- One of two side arms that hang a cutting robot on a table's cross plate.
- Datum: x runs back toward the table from the robot's shoulder axis, y inward from the arm's outer face, z up from its lowest permitted level.
- Cross plate: upright web with its front face at x = 279.5, z 97 to 230. Behind the arm, a bolt slot opens it from z = 112.5 to 121.5. Its top flange is 4 thick, top at z = 230, and reaches forward to x = 248. A slot in the flange, 4 wide, runs from x = 259 to 267, centred at y = 1.5.
- The arm lifts on and off the flange.
- A riser stands at z = 30, on two M6 screws at x = -8.25 and 95.75, y = 19.
- A keeper plate lies on the outer face, on two M6 screws at x = 233.5, z = 192.5 and 238.5.
- Worst load: 125 N down, acting at x = -108, with the robot's arm stretched out to this side.
- Workshop air, sparks. 1,000 a year.

The load hangs far in front of its support, so the arm is an upright plate that is stiff in that direction. It is laser cut from 3 mm S355, and a flange is bent inward at the foot to carry the riser.

At the top, a hook lies on the cross plate's flange. Its 7 mm tooth drops into the slot and takes the forward pull. Lower down, a prong from z = 102 to 121 presses on the web below the bolt slot, so hook and prong resist tipping as a pair.

The flange must end before the upright, at x = 208. Just behind it, the plate alone carries the load and is 23 mm high. There the moment is 125 × 0.32 = 40 Nm and the stress 40,000 / (3 × 23² / 6) = 151 MPa. S355 leaves a factor of 2.3; S235 would leave 1.6. A relief at the flange's end keeps the bend from tearing the plate. The foot's web also has six 7 mm holes. Black powder coat protects the steel.

CAD program (build123d, mm):

```python
"""Rack arm left. Hooks over the cross plate's flange and bears on its web; the foot's flange carries a riser."""

import math
from build123d import *

RACK_T, RACK_Y, RACK_TOP, FOOT_H = 3, 210, 261, 30
FOOT_X, UPRIGHT_X, FLANGE_END, FLANGE_W, FOOT_BEND = (-26, 252), (221, 247), 208, 30, 2.5
FOOT_HOLES = [-3.5 + 95.25 * pair + 31.75 * k for pair in range(3) for k in range(2)]
FOOT_HOLE_Z, FOOT_HOLE_D = 12, 7
HOOK_END, TOOTH_X, PRONG_Z = 278, (259, 266), (102, 121)
KEEPER_SCREWS = [(233.5, 238.5), (233.5, 192.5)]
CROSS_T = 4
CROSS_X = 279.5
CROSS_Z = (97, 230)
RISER_X = (-82.5, 170)
RISER_MID = sum(RISER_X) / 2
RISER_BOLTS = [(RISER_MID + dx, y) for y in (-191, 191) for dx in (-52, 52)]
CLEAR = {2: 2.4, 3: 3.4, 4: 4.5, 5: 5.5, 6: 6.6, 8: 9}
DOWN = (0, 0, -1)
BACK = (1, 0, 0)
FAR = (0, 1, 0)
ON = (Align.CENTER, Align.CENTER, Align.MIN)


def facing(origin, way):
    """A place whose z axis points that way."""
    return Location(Plane(origin=origin, z_dir=way))


def outline(corners):
    """A sketch through corners (x, y) or (x, y, radius)."""
    with BuildSketch(mode=Mode.PRIVATE) as sketch:
        with BuildLine():
            ends = []
            for before, corner, after in zip(corners[-1:] + corners[:-1], corners, corners[1:] + corners[:1]):
                here = Vector(*corner[:2])
                if len(corner) == 2:
                    ends.append((here, here))
                    continue
                a, b = ((Vector(*p[:2]) - here).normalized() for p in (before, after))
                half = math.acos(a.dot(b)) / 2
                run = corner[2] / math.tan(half)
                ThreePointArc(here + a * run, here + (a + b).normalized() * (corner[2] / math.sin(half) - corner[2]), here + b * run)
                ends.append((here + a * run, here + b * run))
            for (_, start), (end, _) in zip(ends, ends[1:] + ends[:1]):
                if (end - start).length > 1e-6:
                    Line(start, end)
        make_face()
    return sketch.sketch


def hole(points, way, d, depth):
    with Locations(*[facing(p, way) for p in points]):
        Cylinder(d / 2, depth, align=ON, mode=Mode.SUBTRACT)


front, back = UPRIGHT_X
hook, outer = CROSS_Z[1], FOOT_BEND + RACK_T
web = FOOT_H - outer
relief = web - RACK_T / 2
with BuildPart() as part:
    side = outline([(FOOT_X[0], 0, 23), (FOOT_X[1] + 1.5, 0, 24), (back, PRONG_Z[0] - 5), (back, PRONG_Z[0], 2), (CROSS_X, PRONG_Z[0], 4),
                    (CROSS_X, PRONG_Z[1], 4), (back, PRONG_Z[1], 2), (back, hook, 1), (TOOTH_X[0], hook), (TOOTH_X[0], hook - CROSS_T, 1),
                    (TOOTH_X[1], hook - CROSS_T, 1), (TOOTH_X[1], hook), (HOOK_END, hook, 4), (HOOK_END, RACK_TOP, 4), (front, RACK_TOP, 28),
                    (front, PRONG_Z[0] - 5), (FLANGE_END + 8, relief, 3), (FLANGE_END, relief, 1.5), (FLANGE_END, web), (FOOT_X[0], web)])
    extrude(Plane.XZ * side, RACK_T, dir=FAR)
    bend = outline([(0, web), (RACK_T, web), (RACK_T, FOOT_H - RACK_T, FOOT_BEND), (outer, FOOT_H - RACK_T), (outer, FOOT_H), (0, FOOT_H, outer)])
    extrude(Plane.YZ.offset(FOOT_X[0]) * bend, FLANGE_END - FOOT_X[0], dir=BACK)
    flange = outline([(FOOT_X[0], outer), (FLANGE_END, outer), (FLANGE_END, FLANGE_W, 18), (FOOT_X[0], FLANGE_W, 18)])
    extrude(Plane.XY.offset(FOOT_H) * flange, RACK_T, dir=DOWN)
    hole([(x, 0, FOOT_HOLE_Z) for x in FOOT_HOLES], FAR, FOOT_HOLE_D, RACK_T)
    hole([(x, 0, z) for x, z in KEEPER_SCREWS], FAR, CLEAR[6], RACK_T)
    hole([(x, y + RACK_Y, FOOT_H) for x, y in RISER_BOLTS if y < 0], DOWN, CLEAR[6], RACK_T)

result = part.part
```
